The cover of a dispenser's pump swings down through a window in the housing. Fingers and splashes entering there must not reach the belt or the mains wiring beside and below it.

Datum: bulkhead's front face, top of the brace, pump's middle plane; x forward, y right, z up, in mm.

- Support: only the brace's top, x 0 to 32, y -7 to 3, with M4 threads at x 8 and 24, y -2.
- Cover: 47 wide, sweeping down to z 8.4 at x 62.
- Pump underside: z 51.
- Housing wall, 4 thick: its inner face lies at x 58 to 61 up to z 29, then curves forward to x 78 at z 50. The window spans y ±35 and starts at z -1.
- A finger may press any side with 15 N.
- Indoor use at 4 to 40 °C, with occasional splashes of 70% ethanol.
- Yearly need: 300.

The space to close off has a floor and two sides, so a channel bent from one sheet does it without joints. It is 67 mm wide outside, which passes the window with 1.5 mm on each side, and 64 mm inside, which leaves the cover 8.5 mm on each side. The floor lies 6.9 mm under the cover's lowest sweep.

The sides rise to 50 mm, 1 mm below the pump. Their front edges stand at x 62, within the wall's thickness, and then slope forward to x 76, where the top corner is rounded. A straight edge would leave a gap of 16 mm at the top, beside the curved wall; the rounded corner leaves 4 mm.

Aluminium sheet of 1.5 mm is enough: 15 N at the top of a side, spread along 62 mm, gives 15 x 47 / (62 x 1.5² / 6) = 30 MPa at the bend. The 5052 alloy takes the inside radius of 1.5 mm. The piece is laser-cut, bent twice and anodised.

The part in build123d (millimetres):

```python
"""Window liner."""

from build123d import *

BRACE_Y = -100
BRACE_FEET = (8, 24)
LINER_T, LINER_L, LINER_H, LINER_BEAK = 1.5, 62, 50, (16, 21)
PUMP_Y = -98
REAR_HALF = 33.5
CLEAR = {2.5: 2.9, 3: 3.4, 4: 4.5}
CUT = Mode.SUBTRACT
DOWN = (Align.CENTER, Align.CENTER, Align.MAX)
WAY = {"+X": (1, 0, 0), "-X": (-1, 0, 0), "+Y": (0, 1, 0), "-Y": (0, -1, 0), "+Z": (0, 0, 1), "-Z": (0, 0, -1)}


def on(face, level, points=((0, 0),)):
    """Places on a face that looks that way; points give the other two coordinates in x, y, z order."""
    k = "XYZ".index(face[1])
    return [Plane((*p[:k], level, *p[k:]), (0, 1, 0) if k == 0 else (1, 0, 0), WAY[face]).location for p in points]


def span(a0, a1, b0, b1, r=0, mode=Mode.ADD):
    """A rectangle between limits, in the open sketch."""
    with Locations(((a0 + a1) / 2, (b0 + b1) / 2)):
        if r:
            RectangleRounded(abs(a1 - a0), abs(b1 - b0), r, mode=mode)
        else:
            Rectangle(abs(a1 - a0), abs(b1 - b0), mode=mode)


def holes(places, d, depth):
    with Locations(*places):
        Cylinder(d / 2, depth, align=DOWN, mode=CUT)


def liner_side():
    """A side of the window liner above its bend, in x and z."""
    with BuildSketch() as s:
        Polygon((0, 2 * LINER_T), (LINER_L, 2 * LINER_T), (LINER_L, LINER_H - LINER_BEAK[1]), (LINER_L + LINER_BEAK[0], LINER_H), (0, LINER_H), align=None)
        fillet([v for v in s.vertices() if v.Y > 3 * LINER_T], 2)
    return s.sketch


LINER_HOLES = [(x, BRACE_Y - PUMP_Y) for x in BRACE_FEET]

flat = REAR_HALF - 2 * LINER_T
with BuildPart() as p:
    with BuildSketch(Plane.XZ.offset(-REAR_HALF)):
        add(liner_side())
    extrude(amount=LINER_T)
    with BuildSketch(Plane.XZ.offset(-flat)):
        span(0, LINER_L, 0, LINER_T)
    revolve(axis=Axis((0, flat, 2 * LINER_T), (1, 0, 0)), revolution_arc=90)
    mirror(about=Plane.XZ)
    Box(LINER_L, 2 * flat, LINER_T, align=(Align.MIN, Align.CENTER, Align.MIN))
    holes(on("+Z", LINER_T, LINER_HOLES), CLEAR[4], LINER_T)

result = p.part
```
